Through the middle of this joint runs an 11 mm cable bundle, inside a rotor that turns at 4,000 rpm. We need a tube that protects it and also carries the output's angle to an encoder at the rear.

Zero is the step in the output flange on which the tube seats; plus is rearwards. Ahead of the step is a recess 18.7 mm across and 1.4 mm deep, with the link in front of it. Behind it the flange's bore is 16.5 mm, in solid steel to 6.9 and then in a thin spigot to 9.8. A lip seal in the rotor runs on 16 mm at 16.8 to 19.8. When the rotor goes on from the rear, its free lip is 15.7 mm. The rotor's bore is 21 mm up to 42.6 and 17.5 mm from there to 52.9.

The encoder's hub has a 15.31 mm bore from 44.3 to 47.3, then M15 x 0.5 to 50.6, and stops against the tube's end at 52. Torque is negligible.

The hub sets the length behind the seat at 52 mm, and the seal decides the material. At 4,000 rpm its lip rubs at π x 0.016 x 67 = 3.4 m/s, so the track must be hard and ground. I turn the tube from thick tempered 42CrMo4, induction harden the track and grind it together with the press seat and the shank.

The bore is 13 mm, with a 0.8 mm radius at the front mouth where the cables bend. A thin head sits on the flange's step and fixes the tube lengthwise. The seat is 16.53 mm and ends at 6.9, so it does not stretch the thin spigot.

Behind the 16 mm track the shank drops to 15.3 mm. The 15.7 mm lip then passes clear along it and opens on a 2 mm taper at the track. The same ground shank centres the encoder hub, and the M15 x 0.5 thread only pulls it against the tube's end.

CAD program (FreeCAD, mm):

```python
"""Centre tube. z = 0 is the front of its head, 1.2 mm ahead of the brief's zero; +z is rearwards."""

import FreeCAD as App
import Part
from FreeCAD import Vector

BORE = 13
EDGE = 0.2  # broken edge
LEAD_IN = 0.3  # chamfer of pilots and seats
PRESS = 0.03
OUTPUT_T = 8.3
TUBE_Z = 0.2  # its head lies under the output face
TUBE_D = 15
TUBE_L = 53.2
SHANK_D, SHANK_END = 15.3, 48  # ground with the press seat; it centres the encoder hub
TUBE_HEAD_D, TUBE_HEAD_L = 18.5, 1.2
TUBE_SEAT_D, TUBE_SEAT_END = 16.5, OUTPUT_T - TUBE_Z  # ends short of the flange's thin spigot
TRACK_D, TRACK_END, TRACK_LEAD_IN = 16, 22, 2  # hardened; larger than the shank, which the seal's lip passes clear
TUBE_OUTSIDE = [
    (TUBE_HEAD_D, 0, EDGE), (TUBE_HEAD_D, TUBE_HEAD_L, EDGE), (TUBE_SEAT_D + PRESS, TUBE_HEAD_L), (TUBE_SEAT_D + PRESS, TUBE_SEAT_END),
    (TRACK_D, TUBE_SEAT_END + 1), (TRACK_D, TRACK_END), (SHANK_D, TRACK_END + TRACK_LEAD_IN), (SHANK_D, SHANK_END),
    (TUBE_D, SHANK_END + LEAD_IN), (TUBE_D, TUBE_L, LEAD_IN)]
TUBE_INSIDE = [(BORE, 0, -0.8), (BORE, TUBE_L, EDGE)]  # the mouth is rounded for the robot's cables


def section(outside, inside):
    """Half section between two contours, with its chamfers and radii, ready to revolve about z."""
    corners = outside + inside[::-1]
    points = [Vector(d / 2, 0, z) for d, z, *_ in corners]
    sizes = [corner[2] if len(corner) == 3 else 0 for corner in corners]
    edges = []
    for i, (point, size) in enumerate(zip(points, sizes)):
        following = (i + 1) % len(points)
        before = (points[i - 1] - point).normalize()
        after = (points[following] - point).normalize()
        start = point + before * abs(size)
        end = point + after * abs(size)
        if size > 0:
            edges.append(Part.LineSegment(start, end).toShape())
        elif size < 0:  # radius of a square corner
            centre = start + after * -size
            middle = centre + (before + after).normalize() * size
            edges.append(Part.Arc(start, middle, end).toShape())
        edges.append(Part.LineSegment(end, points[following] - after * abs(sizes[following])).toShape())
    return Part.Face(Part.Wire(edges))


tube = section(TUBE_OUTSIDE, TUBE_INSIDE).revolve(Vector(0, 0, 0), Vector(0, 0, 1), 360)  # M15 x 0.5 at the rear end

result = tube
Part.show(result)
```
